- Main body of a small servo. It passes 4.69 N m, and the 235 N that this makes on a 20 mm horn at z 41.2, into its tray and sheds the motor's heat.
- Datum: x, y from the body's centre, z from the floor under the bottom screws' heads, 0.4 below the bottom cover's face; mm.
- Tray: opening 41 × 21, top at z 25.4, M3 screws on 48 × 10.
- Covers, 40.5 × 20.5: joints at z 3.1 and 29.5, lips 38.7 × 18.7, M2 screws at (±17.6, ±7.6), seal cord 0.5. The upper lip is 1.4 high, the lower 1.3, with a key 4 long and 0.6 high at x 4 on its +y side.
- Motor: 17 diameter, 16 long, face at z 22.3, x −9.8; its 3.48 pinion reaches z 26.9. Pilot 6 × 1, two M1.6 screws at y ±6.
- Angle sensor: 11 diameter, same face height, x 10.15. Pilot 5 × 1.5, one M1.6 screw at x 2.95.
- Fixed gear pins, 1.5 diameter: x −1.05 (800 N), and x −9.8 above the motor.
- Gear 1: 15.04 diameter, x −1.05, from z 25.8; it must lift out.
- Gear 2: hollow, bore 8.6 up to z 30.1, x −9.8.
- Output bearing: bore 6, x 10.15, z 27 to 29.5.
- Output gear: 17.45 diameter, x 10.15, from z 27.
- Board: 16.6 wide, x −18.1 to 14.3, upper face at z 5.2; its edges are bare of copper only beyond x 8.5.
- Lead: leaves through the +x end wall in a rubber grommet, its neck 5.65 wide and up to z 6.55 before a squeeze of 0.25; the flange inside is 7 wide, up to z 6.9.
- Splashes; 4,000 a year; little tooling money.

The case has to hold every axis in line and conduct heat, with little money for tools. That points to 6061-T6, milled from above and below and anodised black.

A deck 2.9 mm thick separates the gears from the motor and sensor. The motor's pocket is 17.1 mm, which leaves side walls of 1.7 mm, or 1.3 mm behind the 0.4 mm cooling grooves.

A 7.8 mm tower stands inside gear 2's bore and holds the end pin. It is cut back at 7.65 mm from the centre pin, so gear 1 passes with 0.13 mm to spare. That leaves only 0.36 mm beside the end pin's hole, a spot to watch. Both pin holes are 1.49 mm, for a press fit.

The ears are 2.3 mm thick. The torque alone puts 4.69 / (4 × 0.0245) = 48 N on each screw. A 20 mm horn pointing to +x is worse: its 235 N acts 30.15 mm from the body's centre, which makes 7.09 N m, or 72 N a screw, and adds 235 / 4 = 59 N directly. The worst screw takes about 131 N sideways, or 131 / (3 × 2.3) = 19 MPa on the side of its hole. The horn's force also acts 15.8 mm above the tray and tilts the body with 235 × 0.0158 = 3.71 N m. With the screw rows 10 mm apart, that pulls two screws with up to 3.71 / (2 × 0.010) = 186 N each. This pull, 3.75 mm from the wall, bends half an ear's width to 186 × 3.75 / (9.25 × 2.3² / 6) = 86 MPa on average. Even twice that at the ear's edges stays below the alloy's yield of about 276 MPa. The 4.5 mm holes open outward through 2.6 mm slots. Sloped rebates lead the seals in at both joints.

CAD program (CadQuery, mm):

```python
"""Middle case."""

import math
import cadquery as cq

CASE_L, CASE_W, CASE_H, CASE_R = 40.5, 20.5, 36, 2.2
BOTTOM_Z = 0.4
TOP_Z = BOTTOM_Z + CASE_H
LOWER_JOINT_Z, UPPER_JOINT_Z = 3.1, 29.5
LEAD_IN = 0.3
SCREW_X, SCREW_Y = 17.6, 7.6
CORNERS = [(i * SCREW_X, j * SCREW_Y) for i in (1, -1) for j in (1, -1)]
M2 = 2
M2_CORE = 1.6
M16 = 1.6
M16_CLEAR = 1.8
M16_HEAD_ROOM = 3.4
CORNER_THREAD, CORNER_DRILL = 6.4, 7.2
CORNER_SINK_D, SINK_ANGLE = 2.4, 60
CUTTER_R = 1.65  # inside corners
LIP_L = 38.7
LIP_W = 18.7
LIP_R = 1.6
LIP_PLAY = 0.05
TOP_LIP_H, BOTTOM_LIP_H, LEDGE_GAP = 1.4, 1.3, 0.1
UPPER_LEDGE_Z = UPPER_JOINT_Z - TOP_LIP_H - LEDGE_GAP
LOWER_LEDGE_Z = LOWER_JOINT_Z + BOTTOM_LIP_H + LEDGE_GAP
SEAL_GAP = 0.4
SEAL_REBATE_H = 0.7
SEAL_MOUTH = 0.55  # wider than the cord: a slope of SINK_ANGLE / 2 leads the seal into its rebate and the lip into its seat
KEY_X, KEY_L, KEY_H = 4, 4, 0.6  # the key on the bottom cover's lip, which lets that cover shut only one way round
EAR_Z, EAR_T, EAR_L, EAR_W, EAR_R = 25.4, 2.3, 54.4, 18.5, 2
EAR_BLEND_R, EAR_TOP_ROOT_R, EAR_UNDER_ROOT_R = 6, 0.381, 0.254  # the roots clear an M3 washer, and the edge of a tray's opening of 41 x 21
MOUNT_L, MOUNT_W, MOUNT_D, MOUNT_SLOT = 48, 10, 4.5, 2.6
GROOVES, GROOVE_Z, GROOVE_PITCH, GROOVE_W, GROOVE_DEPTH = 6, 7.4, 3, 1.5, 0.4
GROOVE_LONG_X, GROOVE_SHORT_X, GROOVE_RUNOUT_R = 4.75, 14.35, 5
OUTPUT_X = 10.15
CENTRE_X = OUTPUT_X - 11.2
MOTOR_X = CENTRE_X - 8.75
PIN_D, END_PIN_L, END_PIN_TOP_Z = 1.5, 6.8, 34.9
CENTRE_PIN_L, CENTRE_PIN_TOP_Z = 11.8, 35.3  # it takes 800 N at a stall, so it reaches further into the cover than the end pin: 205 MPa on its seat
GEAR_PINS = [(CENTRE_X, CENTRE_PIN_TOP_Z, CENTRE_PIN_L), (MOTOR_X, END_PIN_TOP_Z, END_PIN_L)]
PIN_PRESS = 0.01
PIN_LEAD_IN = 0.15
BEARING_BORE = 6
BEARING_W = 2.5
BEARING_PLAY = 0.02
OUTPUT_Z = 27
CHAMBER_L, CHAMBER_W, CHAMBER_BOSS_R, WHEEL_ROOM_R = 37, 16.8, 2, 8.87
DECK_Z, DECK_UNDER_Z = 25.2, 22.3
THRUST_D, THRUST_Z = 3.7, 25.7
TOWER_D, TOWER_Z, TOWER_BORE, TOWER_BORE_Z = 7.8, 30, 3.8, 27.3
SCALLOP_R = 7.65  # gear 1 drops down its pin past the tower, and lifts off again
SHOULDER_D, SHOULDER_FLAT_R = 6.9, 8.1
MOTOR_D = 17
MOTOR_PLAY = 0.1
MOTOR_PILOT_D = 6
MOTOR_PILOT_H = 1
MOTOR_BOLT_R = 6
MOTOR_SCREW_Z = 23.9
MOTOR_SCREWS = [(MOTOR_X, MOTOR_BOLT_R), (MOTOR_X, -MOTOR_BOLT_R)]
POT_PILOT_D = 5
POT_PILOT_H = 1.5
POT_EAR_X = -7.2
POT_SHAFT_HOLE = 3.4
POT_PLAY = 0.06
POT_ROOM_X, POT_ROOM_W, POT_ROOM_R = 0.5, 15.4, 6.4
BAY_L = 37.4
BAY_W = 17.2
BAY_BOSS_R = 1.8
BOARD_Z = 5.2
REST_X, COPPER_GAP = 8.5, 0.5  # beyond REST_X the board's bare edges lie on the case; elsewhere its copper stands clear
GROMMET_SLOT_W = 5.4
GROMMET_SLOT_Z = 6.3
FLANGE_ROOM_W = 10.4
FLANGE_ROOM_Z = 7.2


def level(z):
    return cq.Workplane("XY", origin=(0, 0, z))


def prism(z, sketch, height):
    return level(z).placeSketch(sketch).extrude(height)


def cylinder(x, z, d, height):
    return level(z).center(x, 0).circle(d / 2).extrude(height)


def rims(part, z, *diameters):
    """The round edges of these diameters at a height."""
    return part.edges("%CIRCLE").filter(
        lambda e: abs(e.Center().z - z) < 1e-4 and any(abs(2 * e.radius() - d) < 1e-4 for d in diameters)
    )


def rounded(length, width, radius, x=0, y=0):
    return cq.Sketch().push([(x, y)]).rect(length, width).reset().vertices().fillet(radius).reset()


def case_outline():
    return rounded(CASE_L, CASE_W, CASE_R)


def lip_outline(grow=0):
    return rounded(LIP_L + 2 * grow, LIP_W + 2 * grow, LIP_R + grow)


def ear_outline():
    # The ears meet the case's round corners inside the case's own length and width
    kinks = cq.selectors.BoxSelector((-CASE_L / 2, -CASE_W / 2 + 0.1, -1), (CASE_L / 2, CASE_W / 2 - 0.1, 1))
    return (
        case_outline()
        .face(rounded(EAR_L, EAR_W, EAR_R))
        .clean()
        .reset()
        .vertices(kinks)
        .fillet(EAR_BLEND_R)
        .reset()
    )


def groove(z):
    """The groove round the +X end, with a run-out arc at each of its ends."""
    run_out = math.sqrt(GROOVE_RUNOUT_R**2 - (GROOVE_RUNOUT_R - GROOVE_DEPTH) ** 2)
    x0, x1 = GROOVE_LONG_X + run_out, GROOVE_SHORT_X + run_out
    x, y, r = CASE_L / 2 - GROOVE_DEPTH, CASE_W / 2 - GROOVE_DEPTH, CASE_R - GROOVE_DEPTH
    return (
        level(z)
        .moveTo(x0 - GROOVE_RUNOUT_R, -CASE_W)
        .lineTo(x0 - GROOVE_RUNOUT_R, -y - GROOVE_RUNOUT_R)
        .tangentArcPoint((GROOVE_RUNOUT_R, GROOVE_RUNOUT_R))
        .lineTo(x - r, -y)
        .tangentArcPoint((r, r))
        .lineTo(x, y - r)
        .tangentArcPoint((-r, r))
        .lineTo(x1, y)
        .tangentArcPoint((-GROOVE_RUNOUT_R, GROOVE_RUNOUT_R))
        .lineTo(x1 - GROOVE_RUNOUT_R, CASE_W)
        .lineTo(CASE_L, CASE_W)
        .lineTo(CASE_L, -CASE_W)
        .close()
        .extrude(GROOVE_W)
    )


def bossed_room(length, width, boss_r):
    """A pocket that leaves a boss at each corner screw."""
    return (
        cq.Sketch()
        .rect(length, width)
        .push(CORNERS)
        .circle(boss_r, mode="s")
        .clean()
        .reset()
        .vertices(">X or <X or >Y or <Y")
        .fillet(CUTTER_R)
        .reset()
    )


def copper_relief():
    return (
        bossed_room(BAY_L, BAY_W, BAY_BOSS_R)
        .push([(REST_X - CASE_L / 2, 0)])
        .rect(CASE_L, CASE_W, mode="i")
        .reset()
        .vertices(">X")
        .fillet(CUTTER_R)
        .reset()
    )


def key_room():
    width = 3 * CUTTER_R
    return rounded(KEY_L + 2 * CUTTER_R, width, CUTTER_R, KEY_X, LIP_W / 2 + LIP_PLAY - width / 2)


def chamber_outline():
    return (
        bossed_room(CHAMBER_L, CHAMBER_W, CHAMBER_BOSS_R)
        .push([(OUTPUT_X + CASE_L / 2, 0)])
        .rect(CASE_L, CASE_W, mode="s")
        .reset()
        .push([(OUTPUT_X, 0)])
        .circle(WHEEL_ROOM_R)
        .clean()
        .reset()
    )


def scalloped(x, d, scallop_r):
    """A round boss on the deck, cut back on the side of gear 1."""
    return (
        cq.Sketch()
        .push([(x, 0)])
        .circle(d / 2)
        .reset()
        .push([(CENTRE_X, 0)])
        .circle(scallop_r, mode="s")
        .reset()
    )


def end_room(x, width, radius):
    """A pocket from x to the inside of the lead-end wall."""
    return rounded(BAY_L / 2 - x, width, radius, (x + BAY_L / 2) / 2)


# Body and ears, with a fillet at each ear's root
case = prism(LOWER_JOINT_Z, case_outline(), UPPER_JOINT_Z - LOWER_JOINT_Z)
case = case.union(level(EAR_Z).box(2 * CASE_L, 2 * CASE_W, EAR_T, centered=(True, True, False)))
for z, radius in ((EAR_Z, EAR_UNDER_ROOT_R), (EAR_Z + EAR_T, EAR_TOP_ROOT_R)):
    root = cq.selectors.BoxSelector(
        (-CASE_L / 2 - 1, -CASE_W / 2 - 1, z - 0.01), (CASE_L / 2 + 1, CASE_W / 2 + 1, z + 0.01)
    )
    case = case.edges(root).fillet(radius)
case = case.intersect(prism(0, ear_outline(), TOP_Z))
case = case.cut(level(0).rarray(MOUNT_L, MOUNT_W, 2, 2).circle(MOUNT_D / 2).extrude(TOP_Z))
case = case.cut(level(0).rarray(MOUNT_L + MOUNT_D, MOUNT_W, 2, 2).rect(MOUNT_D, MOUNT_SLOT).extrude(TOP_Z))
for k in range(GROOVES):
    end = groove(GROOVE_Z + k * GROOVE_PITCH)
    case = case.cut(end).cut(end.rotate((0, 0, 0), (0, 0, 1), 180))

# Seats for both covers' lips and seals
slope_h = (SEAL_MOUTH - LIP_PLAY) / math.tan(math.radians(SINK_ANGLE / 2))
for joint, ledge, inward in ((UPPER_JOINT_Z, UPPER_LEDGE_Z, -1), (LOWER_JOINT_Z, LOWER_LEDGE_Z, 1)):
    slope = (
        level(joint)
        .placeSketch(lip_outline(SEAL_MOUTH), lip_outline(LIP_PLAY).moved(cq.Location((0, 0, inward * slope_h))))
        .loft(ruled=True)
    )
    case = case.cut(slope)
    case = case.cut(prism(joint, lip_outline(LIP_PLAY), ledge - joint))
    case = case.cut(prism(joint, lip_outline(SEAL_GAP), inward * SEAL_REBATE_H))
case = case.cut(prism(LOWER_LEDGE_Z, key_room(), KEY_H))

# Gear chamber: the end pin's tower, the centre pin's thrust face, the lower bearing's boss
case = case.cut(prism(DECK_Z, chamber_outline(), TOP_Z))
case = case.union(prism(DECK_Z, scalloped(MOTOR_X, TOWER_D, SCALLOP_R), TOWER_Z - DECK_Z))
case = case.union(prism(DECK_Z, scalloped(OUTPUT_X, SHOULDER_D, SHOULDER_FLAT_R), OUTPUT_Z - DECK_Z))
case = case.union(cylinder(CENTRE_X, DECK_Z, THRUST_D, THRUST_Z - DECK_Z))
case = case.union(
    cylinder(OUTPUT_X, OUTPUT_Z, BEARING_BORE - BEARING_PLAY, BEARING_W).faces(">Z").edges().chamfer(LEAD_IN)
)
for x, top, length in GEAR_PINS:
    case = case.cut(cylinder(x, top, PIN_D - PIN_PRESS, -length))
for z in (THRUST_Z, TOWER_Z):
    case = rims(case, z, PIN_D - PIN_PRESS).chamfer(PIN_LEAD_IN)

# From below: the board's bay, the rooms of potentiometer and grommet, the motor's pocket
case = case.cut(prism(0, bossed_room(BAY_L, BAY_W, BAY_BOSS_R), BOARD_Z))
case = case.cut(prism(0, copper_relief(), BOARD_Z + COPPER_GAP))
case = case.cut(prism(0, end_room(POT_ROOM_X, POT_ROOM_W, POT_ROOM_R), DECK_UNDER_Z))
case = case.cut(prism(0, end_room(OUTPUT_X, FLANGE_ROOM_W, CUTTER_R), FLANGE_ROOM_Z))
case = case.cut(level(0).center(CASE_L / 2, 0).rect(GROMMET_SLOT_W, GROMMET_SLOT_W).extrude(GROMMET_SLOT_Z))
for x, d, top in (
    (MOTOR_X, MOTOR_D + MOTOR_PLAY, DECK_UNDER_Z),
    (MOTOR_X, MOTOR_PILOT_D + BEARING_PLAY, DECK_UNDER_Z + MOTOR_PILOT_H + LEAD_IN),
    (MOTOR_X, TOWER_BORE, TOWER_BORE_Z),
    (OUTPUT_X, POT_PILOT_D + POT_PLAY, DECK_UNDER_Z + POT_PILOT_H + LEAD_IN),
    (OUTPUT_X, POT_SHAFT_HOLE, TOP_Z),
):
    case = case.cut(cylinder(x, 0, d, top))
case = rims(case, DECK_UNDER_Z, MOTOR_PILOT_D + BEARING_PLAY, POT_PILOT_D + POT_PLAY).chamfer(LEAD_IN)

# Screw holes
case = (
    case.copyWorkplane(level(DECK_Z))
    .pushPoints(MOTOR_SCREWS)
    .cboreHole(M16_CLEAR, M16_HEAD_ROOM, DECK_Z - MOTOR_SCREW_Z, DECK_Z - DECK_UNDER_Z)
    .pushPoints([(OUTPUT_X + POT_EAR_X, 0)])
    .hole(M16, DECK_Z - DECK_UNDER_Z)
)
for ledge in (level(UPPER_LEDGE_Z), cq.Workplane(cq.Plane((0, 0, LOWER_LEDGE_Z), (1, 0, 0), (0, 0, -1)))):
    case = (
        case.copyWorkplane(ledge)
        .pushPoints(CORNERS)
        .cskHole(M2, CORNER_SINK_D, SINK_ANGLE, CORNER_THREAD)
        .pushPoints(CORNERS)
        .hole(M2_CORE, CORNER_DRILL)
    )

result = case
```
